Behind a survey helicopter's boom a tail rotor of 193 mm radius needs something that steadies the craft in yaw and meets the ground first if the tail drops. Datum is the tail shaft; the skids' heels, about which the craft tips, lie 1,114 mm ahead and 413 mm below. The mounting faces are in one upright plane, 23 mm left of the boom's axis. They offer M3 screws 50 mm ahead at heights +26.5 and −26.5, and 110 mm ahead at +12 and −23. Rotor shake comes at 22, 45 and 106 Hz. Forty a year, as light as the job allows.

All four fixings share a plane, so a flat plate will do: 2 mm 5052 sheet, laser-cut, with no bends.

Its lower edge reaches 228 mm below the shaft and, with the corner rounded, 55 mm behind it. When the craft tips on its heels, that corner lands at about atan(185 / 1,169) = 9°. The rotor disc would touch only at about 11°, so the plate takes the scrape. The upper part rises 78 mm, which makes it 306 mm tall in all.

Two triangular windows take out weight and leave strips along the edges. Four 3.4 mm holes match the screws. The pair 60 mm further forward stops the plate from twisting about the rear pair. I estimate that it rings at 35 and 160 Hz, clear of the three shake frequencies; a tap test has to confirm this.

CAD program (FreeCAD, mm):

```python
"""Fin, drawn flat: x runs aft and y up from the tail shaft; z = 0 is the mounting face, and +z points left."""

import math

import FreeCAD as App
import Part
from FreeCAD import Vector

CLEAR = {3: 3.4, 4: 4.5, 5: 5.5, 6: 6.6}
PINCH_Y = -50
PINCH_Z = 26.5
FIN_T = 2
FIN_CLAMP_Y = -110
FIN_CLAMP_Z = (12, -23)


def outline(*corners):
    """A face through corners (x, y, radius)."""
    points = [Vector(x, y, 0) for x, y, r in corners]
    arcs = []
    for i, (x, y, r) in enumerate(corners):
        p = points[i]
        u = (points[i - 1] - p).normalize()
        v = (points[(i + 1) % len(points)] - p).normalize()
        half = u.getAngle(v) / 2
        t = r / math.tan(half)
        middle = p + (u + v).normalize() * (r / math.sin(half) - r)
        arcs.append((p + u * t, middle, p + v * t))
    edges = []
    for i, arc in enumerate(arcs):
        edges.append(Part.Arc(*arc).toShape())
        edges.append(Part.LineSegment(arc[2], arcs[(i + 1) % len(arcs)][0]).toShape())
    return Part.Face(Part.Wire(edges))


fin = outline((-165, -4, 25), (-22, -228, 6), (58, -228, 6), (-14, -52, 30), (-8, 0, 20), (-32, 30, 20), (-12, 78, 5), (-76, 78, 8)).extrude(Vector(0, 0, FIN_T))
fin = fin.cut(outline((-82, -60, 4), (-44, -150, 4), (-38, -60, 4)).extrude(Vector(0, 0, FIN_T)))
fin = fin.cut(outline((-22, -108, 3), (-22, -182, 4), (14, -182, 4)).extrude(Vector(0, 0, FIN_T)))
for x, y in ((PINCH_Y, PINCH_Z), (PINCH_Y, -PINCH_Z), *[(FIN_CLAMP_Y, z) for z in FIN_CLAMP_Z]):
    fin = fin.cut(Part.makeCylinder(CLEAR[3] / 2, FIN_T + 2, Vector(x, y, -1)))

result = fin
Part.show(result)
```
